Warm exhaust leaves a heat sink over a flat steel ledge on each side and goes out through vents in the plastic housing. Between ledge and housing there is a gap, through which it would fall back to the fan. This part closes that gap.

Measure x from the sink's centre line and heights from the ledge's top. The ledge ends at x 121. The housing's wall is at x 124.3 there and leans inward by 1.5 degrees; at its lower rim it is at x 126.5. The housing is lowered over the fitted part from above. Its vents begin 10 mm up and must stay free, and the sink's fins end at x 100. Steel walls 124 mm apart and 1.5 mm thick bound the ledge at front and rear. They too end at x 121; from there, foam on their outer faces reaches to the housing.

The air stays below 80 °C. Each instrument takes two, so 3,000 a year.

The gap is 3.3 mm wide and varies with the moulding and the bends, so something soft has to fill it. I use a plain strip of closed-cell foam, die cut, 13.5 x 123.8 x 6 mm, stuck on the ledge.

It lies from x 113 to 126.5. That gives the adhesive 8 mm of steel and leaves 5.5 mm overhanging, which the wall squeezes to 3.3 mm. The free edge is no farther out than the housing's lower rim, so the rim passes it without catching, and the leaning wall presses it in gradually.

At 6 mm the foam is thicker than its overhang is long, which helps it to compress instead of folding down. Its top still lies 4 mm below the vents. The length leaves 0.1 mm at each steel wall. Beyond x 121, where the walls end, a hole of 1.6 x 3.3 mm stays at each end, up to the foam on their outer faces. The two make about 10 mm² of a gap of 410 mm², under 3%, so the ends are practically closed as well.

CAD program (OpenSCAD, mm):

```openscad
// Ledge seal, drawn about its own middle, which lies at x 119.7 from the sink's centre line; z = 0 is the ledge's top.

$fn = 96;

WIDTH = 260;
RIM_Z = 27;
WALL = 3.5;
DRAFT = 1.5;
CHASSIS_T = 2;
CHASSIS_Z = 28.5;
CHASSIS_TOP = CHASSIS_Z + CHASSIS_T;
LEG_H = 30;
DUCT_Z = CHASSIS_TOP + LEG_H;
DUCT_LEDGE = 51.5;
// foam between duct and housing, so that no exhaust returns to the fan
BAFFLE_T = 6;
BAFFLE_X = 113;
BAFFLE_PRESS = 2.2;
SINK_W = 124;

function lean(height, angle) = abs(height) * tan(angle);

// The inside of the housing's side wall, and as much more as the foam gives.
function wall_x(z) = WIDTH / 2 - WALL - lean(z - RIM_Z, DRAFT) + BAFFLE_PRESS;

LEDGE_SEAL = [wall_x(DUCT_Z + DUCT_LEDGE) - BAFFLE_X, SINK_W - 0.2, 1];

// outside: length, width, corner radius.
module foam_frame(t, outside) {
    r = outside[2];
    linear_extrude(t)
        offset(r)
            square([outside[0] - 2 * r, outside[1] - 2 * r], center = true);
}

foam_frame(BAFFLE_T, LEDGE_SEAL);
```
